- This rotating spindle carries the gripper of a delta robot and takes its turn from a cardan yoke above. Heights count upward from the tool face.
- Gripper: ISO 9409-1-31.5-4-M5, with a 20 mm centring recess and a 5 mm pin.
- Bearings: two 7904 back to back, bore 20, from 12 to 30. Their inner rings must be clamped; the pair may be 0.5 narrower.
- Yoke: its hub bears on the upper ring at 30. It has a 20.02 bore up to 32.6, then a slot 10 wide up to 39.6, and an M6 thread from there up to 49.
- Platform: its underside is at 9.5, with a 32 mm hole.
- A 4 mm gauge pin at R24 sets zero.
- Load: 330 N pull; 12 N m continuous, 36 N m peak, reversing. In a crash the yoke pulls with 5 kN, up to 31° off upright.
- Dry hall, over packed goods. 200 a year.

One piece joins tool face, bearing journal and drive, so nothing between them can slip. It is turned from 42CrMo4, with journal and flange in one chucking, then nickel plated.

The flange is 57 across and 8.5 thick, 1 mm clear of the platform. A 25 mm shoulder meets the lower inner ring at 12.

The journal ends at 31.8 in a ground tenon 9.97 wide, which slides into the yoke's slot by hand. Medium retaining compound fills the 0.03 play, so the drive reverses without backlash. At 12 N m its half flanks, 8.7 × 5.7 mm with 8.7 mm between their centres, carry 12,000 / 8.7 / 49 = 28 MPa.

One M6 × 35 from below, with its head seated at 14, draws yoke and spindle together over the inner rings. A straight pull in a crash puts 5,000 N / 20.1 mm² = 249 MPa in it; a slanting one also tilts the yoke and loads the screw more. At 31° its sideways 2,575 N act at the joint's cross, 41 above the upper ring, and tip the yoke over the edge of its hub, at most 12.5 from the screw: 5,000 × cos 31° + 2,575 × 41 / 12.5 = 12.7 kN, or at least 630 MPa. That is past the 580 MPa proof stress of class 8.8, so the screw must be of class 12.9, with 970 MPa; the slanting pull is still to be tested with it. The journal stops 0.8 short of the floor of the yoke's bore, so even a pair 0.5 narrower is clamped. The tool's M5 threads, the dowel hole and the gauge hole go right through the flange.

The part in FreeCAD (millimetres):

```python
"""Tool flange. The spindle with the ISO 9409-1 face. One screw from below draws its tenon into the yoke and clamps the bearings' inner rings. Here z = 0 lies 31 above the tool face, which is at z = -31."""

import math
import FreeCAD as App
import Part
from FreeCAD import Vector


def polar(radius, angle):
    return radius * math.cos(math.radians(angle)), radius * math.sin(math.radians(angle))


def ring(diameter, count, start=0):
    """Places on a bolt circle."""
    return [polar(diameter / 2, start + 360 * k / count) for k in range(count)]


LOWER_CROSS_UP, FLANGE_DOWN = 40, 31
CLEARANCE = {3: 3.4, 4: 4.5, 5: 5.5, 6: 6.6, 8: 9, 10: 11, 12: 13, 16: 17.5}
COUNTERBORE = {5: 10, 6: 11, 10: 18}
LEAD_IN = 0.5
BEARING_BORE = 20
BEARING_W = 9
BEARING_Z = -19
BEARING_TOP = BEARING_Z + 2 * BEARING_W
TAKE_UP = 0.8  # left above the journal and above the tenon, as the pair's matched rings may be 0.5 narrower together
FLANGE_D, FLANGE_T = 57, 8.5
FLANGE_CIRCLE, FLANGE_RECESS, FLANGE_RECESS_DEPTH, FLANGE_DOWEL = 31.5, 20, 4, 5  # ISO 9409-1-31.5-4-M5
SPINDLE_SHOULDER, SPINDLE_SCREW_L = 25, 35
TOOL_ZERO_R = 24
TOOL_ZERO_D = 4
YOKE_D = 40
YOKE_FLOOR = 22
TENON_SLOT = 10
TENON_PLAY = 0.03
TENON_W = TENON_SLOT - TENON_PLAY
SPINDLE_RECESS = 2.6
SPINDLE_SLOT_DEPTH = 9.6


def spin(points):
    """Revolves a half section, given as (diameter, z), about z."""
    corners = [Vector(d / 2, 0, z) for d, z in points]
    face = Part.Face(Part.makePolygon(corners + corners[:1]))
    return face.revolve(Vector(0, 0, 0), Vector(0, 0, 1), 360)


def barrel(diameter, start, end, places=((0, 0),)):
    """Cylinders along z."""
    return [Part.makeCylinder(diameter / 2, abs(end - start), Vector(x, y, min(start, end))) for x, y in places]


def tenon_flats(start, end):
    """Leaves a tenon along y, a close slip fit in its yoke's slot."""
    return [Part.makeBox(YOKE_D, YOKE_D, abs(end - start), Vector(x, -YOKE_D / 2, min(start, end)))
            for x in (-TENON_W / 2 - YOKE_D, TENON_W / 2)]


JOURNAL_TOP, SPINDLE_TOP = (BEARING_TOP + depth - TAKE_UP for depth in (SPINDLE_RECESS, SPINDLE_SLOT_DEPTH))
SPINDLE_SCREW_Z = LOWER_CROSS_UP - YOKE_FLOOR - SPINDLE_SCREW_L
SPINDLE_PROFILE = [(BEARING_BORE - 2 * LEAD_IN, SPINDLE_TOP), (BEARING_BORE, SPINDLE_TOP - LEAD_IN), (BEARING_BORE, BEARING_Z),
                   (SPINDLE_SHOULDER, BEARING_Z), (SPINDLE_SHOULDER, FLANGE_T - FLANGE_DOWN), (FLANGE_D - 2, FLANGE_T - FLANGE_DOWN),
                   (FLANGE_D, FLANGE_T - FLANGE_DOWN - 1), (FLANGE_D, 1 - FLANGE_DOWN), (FLANGE_D - 2, -FLANGE_DOWN)]
FLANGE_SCREWS = ring(FLANGE_CIRCLE, 4, 45)
FLANGE_DOWEL_AT, FLANGE_ZERO_AT = (0, FLANGE_CIRCLE / 2), (0, TOOL_ZERO_R)  # at zero, both point at the first arm

spindle = spin([(CLEARANCE[6], SPINDLE_TOP), *SPINDLE_PROFILE, (CLEARANCE[6], -FLANGE_DOWN)])
cuts = tenon_flats(JOURNAL_TOP, SPINDLE_TOP)
cuts += barrel(COUNTERBORE[6], -FLANGE_DOWN, SPINDLE_SCREW_Z)
cuts += barrel(FLANGE_RECESS, -FLANGE_DOWN, FLANGE_RECESS_DEPTH - FLANGE_DOWN)
cuts.append(Part.makeCone(FLANGE_RECESS / 2 + LEAD_IN, FLANGE_RECESS / 2, LEAD_IN, Vector(0, 0, -FLANGE_DOWN)))
for diameter, places in ((5, FLANGE_SCREWS), (FLANGE_DOWEL, [FLANGE_DOWEL_AT]), (TOOL_ZERO_D, [FLANGE_ZERO_AT])):
    cuts += barrel(diameter, -FLANGE_DOWN, FLANGE_T - FLANGE_DOWN, places)
for tool in cuts:
    spindle = spindle.cut(tool)

result = spindle.removeSplitter()
Part.show(result)
```
